- Seals a cast cover to a robot's forearm against dust and wiping water, and keeps the grease of the cables in.
- Datum: the centre of the larger end circle, x toward the wider end.
- The cover's rim is bounded by circles of R70 at x = 0 and R54 at x = −128 and their tangents. The opening under it has R54 and R38 about the same centres.
- Ten M4 screws pass at (53, ±31), (−4, ±62), (−68, ±54), (−124, ±46) and (−166, ±27).
- Both faces are milled flat. The screws leave a gap of 0.85 mm.
- The cover is opened for service, so the seal should come off whole.
- 300 a year.

Both faces are flat and milled, so a flat gasket is enough; a cord would need a groove in one of the castings. Grease inside points to NBR.

I cut it from 1 mm sheet. In the 0.85 mm gap it is squeezed by 15%, enough to fill milled faces without the screws having to crush it.

Its outer edge lies 0.5 mm inside the cover's rim, at R69.5 and R53.5. The inner edge follows the opening, which gives a land 15.5 mm wide.

The 0.5 mm is too little to hide the rubber when it spreads. Rubber keeps its volume, so a squeeze of 15% widens the land by 15.5 × (1/0.85 − 1) = 2.7 mm, or about 1.4 mm at each edge, and some 0.9 mm of it shows outside the rim. Before the gasket is made, its outer edge must move in to 1.5 mm from the rim, at R68.5 and R52.5. That still leaves 3.6 mm of rubber beside the holes at the narrow end.

The screws pass through the gasket in Ø4.5 holes and keep it from shifting. As drawn, at least 4.6 mm of rubber stays beside each hole, and 3.6 mm once the outer edge has moved in, the least being at the narrow end both times. The ring therefore seals round every screw and lifts off in one piece.

CAD program (FreeCAD, mm):

```python
"""Forearm cover gasket."""

import math
import FreeCAD as App
import Part
from FreeCAD import Vector

GASKET_T = 1
PEAR_R = 70
PEAR_NOSE_R = 54
PEAR_L = 128
PEAR_RIM = 16
PEAR_SCREWS = [(53, 31), (-4, 62), (-68, 54), (-124, 46), (-166, 27)]  # and their mirror images
CLEAR = {2.5: 2.9, 3: 3.4, 4: 4.5, 5: 5.5, 6: 6.6, 8: 9, 10: 11, 16: 18}


def pear(big, small, length=PEAR_L):
    """Two circles and their tangents; the small one lies toward -x."""
    s = (big - small) / length
    c = math.sqrt(1 - s * s)
    a, b = Vector(-big * s, big * c, 0), Vector(-length - small * s, small * c, 0)
    a_low, b_low = Vector(a.x, -a.y, 0), Vector(b.x, -b.y, 0)
    return Part.Face(Part.Wire([
        Part.Arc(a_low, Vector(big, 0, 0), a).toShape(),
        Part.LineSegment(a, b).toShape(),
        Part.Arc(b, Vector(-length - small, 0, 0), b_low).toShape(),
        Part.LineSegment(b_low, a_low).toShape(),
    ]))


PEAR_HOLES = [(x, side * y) for x, y in PEAR_SCREWS for side in (-1, 1)]
shape = pear(PEAR_R - 0.5, PEAR_NOSE_R - 0.5)
thickness = GASKET_T
opening = pear(PEAR_R - PEAR_RIM, PEAR_NOSE_R - PEAR_RIM)
hole_d = CLEAR[4]

piece = shape.extrude(Vector(0, 0, thickness))
piece = piece.cut(opening.extrude(Vector(0, 0, thickness)))
for x, y in PEAR_HOLES:
    piece = piece.cut(Part.makeCylinder(hole_d / 2, thickness, Vector(x, y, 0)))

result = piece
Part.show(result)
```
